A drone's motor turns on a 12 mm shaft in two 6901 ball bearings, whose facing sides are 27 mm apart. An M5 screw in the shaft's end clamps both inner rings, with roughly 3 kN, and this force must pass from one to the other without loading the balls. The inner rings are 15.8 mm across at their faces. The stationary housing between the bearings has a bore of 20.6 mm. A spring washer under one outer ring sets the preload. Speed reaches 3,600 rpm, and 4,000 pieces are needed per year.

A plain sleeve between the inner rings carries the clamping force past the balls. It is 27 mm long, to fill the space. Because the spring washer sets the preload, a small error in length only shifts the washer's working height.

The bore is 12.2 mm, so the sleeve slides over the shaft and can't hold the rings off their seats. At 15 mm outside it stays within the inner rings' faces, and clears the housing by 2.8 mm all round. That leaves 60 mm² of metal, and 3 kN makes 50 MPa, which 6061 aluminium carries easily at a third of steel's weight. It is drilled, turned and parted off in one chucking, which keeps the ends square to the bore.

CAD program (CadQuery, mm):

```python
"""Bearing spacer. The shaft screw clamps the inner rings through it, so that its force does not pass through the balls."""

import cadquery as cq

BEARING_Z = (11, 44)
BEARING_W = 6
SPACER_D, SPACER_BORE, SPACER_L = 15, 12.2, BEARING_Z[1] - BEARING_Z[0] - BEARING_W

result = cq.Workplane("XY").circle(SPACER_D / 2).circle(SPACER_BORE / 2).extrude(SPACER_L)
```
